This part closes the underside of a drone's motor mount, carries a lamp and, on two of the six arms, a rod aerial. From the motor's axis and the arm tube's centre (x outward, z up), the 36 mm tube enters from -x; its clamp at x = -32 reaches 32 mm to each side and 22 mm down; two M4 threads face down at (0, ±22, 0); a 52 mm wide controller tray lies inboard from x = -56 above z = 19; and a welded collar continues the shell from z = 36, where it is 128 × 124 mm with 32 mm corner cuts. The lamp needs a 28 × 36 mm window facing outward, the aerial a 6.5 mm hole on the axis; air must pass, water must drain although the motor leans 5° to either side and the arm rises 1.5° outward, the wash presses with about 4 N, and 120,000 are needed a year.

The load is slight, but sun and spray are constant, so I mould the shell in ASA with a 2.6 mm floor; the sloping sides, 2.6 mm measured level, are 2.4 to 2.5 mm thick.

It narrows from 128 × 124 mm at the collar to 86 × 72 mm at its floor, 68 mm lower. The inside of the floor clears the tube clamp by about 8 mm, and the sloping sides leave the mould freely. Only the lamp's window and the two grilles need slides.

Each flank has eight slots of 2.5 × 36 mm, narrow enough to keep stalks out. Two hollow towers rise from the floor to the M4 threads, so short screws hold the pod from below.

Water runs to the inboard end, because the arm rises outward. Two 5 mm drains lie toward that end, one on each side, so one is low whichever way the motor leans.

A lip 1.2 mm high on the upper edge locates the collar for welding. Every pod has the aerial's hole, so one mould serves all six arms.

CAD program (FreeCAD, mm):

```python
"""Motor pod."""

import math
import FreeCAD as App
import Part
from FreeCAD import Vector

SEAT_DRAFT = 0.6
TUBE_D = 36
SEAT_Z = 19
TRAY_HALF = 26
CLAMP_GAP = 0.15
POD_FOOT = (-32, 43, 36, 16)
POD_BELT = (36, 64, 62, 32)
POD_WALL = 2.6
POD_LAP = 1.2
GRILLE, GRILLE_SLOT, GRILLE_Z = range(-21, 22, 6), 2.5, (-20, 16)
POD_SCREWS, POD_TOWER, WINDOW, AERIAL_HOLE = [(0, -22), (0, 22)], 14, (28, 36), 6.5
POD_DRAIN, POD_DRAINS = 5, [(-22, -28), (-22, 28)]  # in the low corner, whichever way the motor leans
CLEAR = {3: 3.4, 4: 4.5, 5: 5.5, 6: 6.6}


def tan(degrees):
    return math.tan(math.radians(degrees))


def outline(points):
    points = [Vector(*p) for p in points]
    return Part.makePolygon(points + points[:1])


def oblong(x0, x1, z0, z1, corner, y):
    """A rectangle with round corners, upright at the given y."""
    c, k = corner, corner * (1 - math.sqrt(0.5))

    def at(x, z):
        return Vector(x, y, z)

    curves = [
        Part.LineSegment(at(x0 + c, z0), at(x1 - c, z0)),
        Part.Arc(at(x1 - c, z0), at(x1 - k, z0 + k), at(x1, z0 + c)),
        Part.LineSegment(at(x1, z0 + c), at(x1, z1 - c)),
        Part.Arc(at(x1, z1 - c), at(x1 - k, z1 - k), at(x1 - c, z1)),
        Part.LineSegment(at(x1 - c, z1), at(x0 + c, z1)),
        Part.Arc(at(x0 + c, z1), at(x0 + k, z1 - k), at(x0, z1 - c)),
        Part.LineSegment(at(x0, z1 - c), at(x0, z0 + c)),
        Part.Arc(at(x0, z0 + c), at(x0 + k, z0 + k), at(x0 + c, z0)),
    ]
    return Part.Wire([curve.toShape() for curve in curves])


def boss(places, d, start, end, draft=0):
    """Round bosses or holes, d across at their start."""
    height = abs(end - start)
    way = Vector(0, 0, 1 if end > start else -1)
    if draft:
        return [Part.makeCone(d / 2, d / 2 - height * tan(draft), height, Vector(x, y, start), way) for x, y in places]
    return [Part.makeCylinder(d / 2, height, Vector(x, y, start), way) for x, y in places]


CENTRE = [(0, 0)]


def pod_outline(row, by=0):
    z, long, wide, cut = row
    a, b = long - by, wide - cut - by * tan(22.5)
    c, d = long - cut - by * tan(22.5), wide - by
    return outline([(x, y, z) for x, y in ((a, -b), (a, b), (c, d), (-c, d), (-a, b), (-a, -b), (-c, -d), (c, -d))])


def pod_row(low, high, z):
    return tuple(a + (b - a) * (z - low[0]) / (high[0] - low[0]) for a, b in zip(low, high))


def lamp_window():
    wide, high = WINDOW
    box = Part.makeBox(62, wide, high, Vector(38, -wide / 2, -4 - high / 2))
    return box.makeFillet(3, [e for e in box.Edges if abs(e.Vertexes[0].X - e.Vertexes[-1].X) > 1])


def grille(side):
    """Cooling slots in a flank of the pod."""
    start, end = POD_FOOT[2] - 1, 100
    grow = (end - start) * tan(SEAT_DRAFT)
    low, high = GRILLE_Z
    slots = []
    for x in GRILLE:
        half = GRILLE_SLOT / 2
        inner = oblong(x - half, x + half, low, high, 1, side * start)
        outer = oblong(x - half - grow, x + half + grow, low - grow, high + grow, 1 + grow, side * end)
        slots.append(Part.makeLoft([inner, outer], True, True))
    return slots


def tray_notch(start, end):
    wires = []
    for z in (end, start):
        by = (start - z) * tan(1)
        x0, x1, y = -90 + by, -44 - by, TRAY_HALF + 1.5 - by
        wires.append(outline([(x0, -y, z), (x1, -y, z), (x1, y, z), (x0, y, z)]))
    return Part.makeLoft(wires, True, True)


def pod_skin():
    skin = Part.makeLoft([pod_outline(POD_FOOT), pod_outline(POD_BELT)], True, True)
    return skin.makeChamfer(1.5, [e for e in skin.Edges if e.CenterOfMass.z < POD_FOOT[0] + 0.1])


floor, belt = POD_FOOT[0] + POD_WALL, POD_BELT[0]

part = pod_skin()
part = part.cut(Part.makeLoft([
    pod_outline(pod_row(POD_FOOT, POD_BELT, floor), POD_WALL),
    pod_outline(POD_BELT, POD_WALL),
], True, True))

lap = Part.Face(pod_outline(POD_BELT, POD_WALL - 1.1)).extrude(Vector(0, 0, POD_LAP))
lap = lap.cut(Part.Face(pod_outline(POD_BELT, POD_WALL)).extrude(Vector(0, 0, POD_LAP)))
towers = boss(POD_SCREWS, POD_TOWER - 1, CLAMP_GAP, floor, -1)
part = part.multiFuse([lap] + towers).removeSplitter()

holes = boss(POD_SCREWS, POD_TOWER - 5, CLAMP_GAP - 3, POD_FOOT[0], -1)
holes += boss(POD_SCREWS, CLEAR[4], CLAMP_GAP, CLAMP_GAP - 3)
holes += boss(CENTRE, AERIAL_HOLE, floor, POD_FOOT[0])  # SMA bulkhead hole
holes += boss(POD_DRAINS, POD_DRAIN, POD_FOOT[0], floor, -1)
for hole in holes:
    part = part.cut(hole)

part = part.cut(tray_notch(belt + 2, SEAT_Z - 1))
tube = [(TUBE_D / 2 + 2, SEAT_Z), (TUBE_D / 2 + 1, -9), (9, -TUBE_D / 2 - 1)]
tube += [(-y, z) for y, z in reversed(tube)]
part = part.cut(Part.Face(outline([(-90, y, z) for y, z in tube])).extrude(Vector(50, 0, 0)))
part = part.cut(lamp_window())
for side in (-1, 1):
    for slot in grille(side):
        part = part.cut(slot)

result = part.removeSplitter()
Part.show(result)
```
